An 85 V brush must be insulated from a motor's aluminium body and stay square to the shaft; 4,000 holders a year do this, four to a motor. All radii are from the shaft's axis. The brush slides in a brass box, 12 mm round, from radius 17.5 to 36.9, with a groove 3 mm wide and 0.4 mm deep that starts 3 mm from its outer end; a terminal needs the box bare up to 22.1. The body has a 15 mm port from radius 29.5 to a 21.5 mm flat seat at 38.5, and a half-round keyway of 3 mm, 3.5 mm deep, at the port's side. An M12 x 1 screw cap, 6.8 mm long with the inner 2.4 mm a plain nose of 10.5 mm, presses on the box's contact disc at 37.5, and a soft cover of 16.1 mm bore and 7.3 mm depth closes the outside. The hot chamber inside may pass 100 °C.

Heat and voltage point to a thermoset, so the holder is bakelite, moulded straight round the brass box. The material fills the box's groove and locks it endwise, and no separate fit is needed between the two. Box and groove are round, so against turning the box is held by the grip of the shrinking bakelite; a pin in the mould enters the brush's rectangular way and sets it square to the holder's key.

The body is 14.85 mm across, an easy fit in the port with room for epoxy, and leaves 1.4 mm of insulation round the box. It begins at a radius of 23 mm, 6.5 mm inside the chamber, which lengthens the path for carbon dust between box and aluminium.

A 21 mm collar, 1.2 mm thick, stops on the flat seat and fixes the depth. Under it a half-round key, 3 mm long, enters the keyway, so the brush stays square and the cap's torque doesn't rest on glue alone. Above it the head is 16.5 mm, which stretches the cover by 0.4 mm for grip and leaves 2.25 mm round the thread. The thread is 6.1 mm long and stops at 38.4, 1.5 mm short of the box. The cap's plain nose passes on through the 11 mm bore there, and its own thread stays 1.5 mm clear, so the cap bears on the contact disc and not on the thread's end.

The part in CadQuery (millimetres):

```python
"""Brush holder. z runs outward from the box's inner end, which lies 17.5 mm from the shaft's axis; y runs along the shaft."""

import math
import cadquery as cq

EDGE = 0.3  # broken edges
HOLDER_PLAY = 0.15  # off a moulded holder's diameter
SPOT_R = 38.5
PORT_KEY_D = 3
PORT_KEY_L = 3
COMMUTATOR_D = 32
BRUSH_A, BRUSH_LENGTH, BRUSH_TRACK = 4, 21.6, COMMUTATOR_D / 2
BRUSH_INNER, BRUSH_COVERED, BRUSH_OUTER = 17.5, 23, 44.5
BRUSH_BOX, BRUSH_PITCH, BRUSH_HOLDER = 12, 1, 15
CONTACT_T = 0.6
BOX_GROOVE_AT, BOX_GROOVE_W, BOX_GROOVE_DEPTH = 3, 3, 0.4  # keys the box into its holder
HEAD_D, HOLDER_COLLAR_D, HOLDER_COLLAR_H = 16.5, 21, 1.2  # the motor's holders; the collar stops in the spot face
COLLAR_DRAFT = 0.1  # on each of its faces


def outline(*corners):
    """A half section to revolve about z, from its (diameter, z) corners."""
    return cq.Workplane("XZ").polyline([(d / 2, z) for d, z in corners]).close()


def contact_r():
    """How far from the shaft the screw cap meets a new brush's contact cap."""
    return math.sqrt(BRUSH_TRACK**2 - BRUSH_A**2 / 4) + BRUSH_LENGTH


def box_length():
    return round(contact_r() - CONTACT_T - BRUSH_INNER, 1)


def thread_end():
    """Where the holder's thread stops, short of the box."""
    return box_length() + 1.5 * BRUSH_PITCH


def holder_bore():
    """Corners of a holder's bore, from its mouth inward: the cap's thread, then the box that it is moulded over."""
    near = box_length() - BOX_GROOVE_AT
    far, waist, minor = near - BOX_GROOVE_W, BRUSH_BOX - 2 * BOX_GROOVE_DEPTH, BRUSH_BOX - BRUSH_PITCH
    return [(BRUSH_BOX, BRUSH_OUTER - BRUSH_INNER), (BRUSH_BOX, thread_end()), (minor, thread_end()), (minor, box_length()),
            (BRUSH_BOX, box_length()), (BRUSH_BOX, near), (waist, near), (waist, far), (BRUSH_BOX, far), (BRUSH_BOX, BRUSH_COVERED - BRUSH_INNER)]


body, start, top, seat = BRUSH_HOLDER - HOLDER_PLAY, BRUSH_COVERED - BRUSH_INNER, BRUSH_OUTER - BRUSH_INNER, SPOT_R - BRUSH_INNER
holder = outline(
    (body - 2 * EDGE, start), (body, start + EDGE), (body, seat),
    (HOLDER_COLLAR_D, seat + COLLAR_DRAFT), (HOLDER_COLLAR_D, seat + HOLDER_COLLAR_H - COLLAR_DRAFT),
    (HEAD_D, seat + HOLDER_COLLAR_H), (HEAD_D, top - EDGE), (HEAD_D - 2 * EDGE, top), *holder_bore(),
).revolve(360, (0, 0, 0), (0, 1, 0))
key = (
    cq.Workplane("XY", origin=(HOLDER_PLAY - BRUSH_HOLDER / 2, 0, seat))
    .circle((PORT_KEY_D - HOLDER_PLAY / 2) / 2 - HOLDER_PLAY / 2)
    .extrude(-PORT_KEY_L)
)

result = holder.union(key)
```
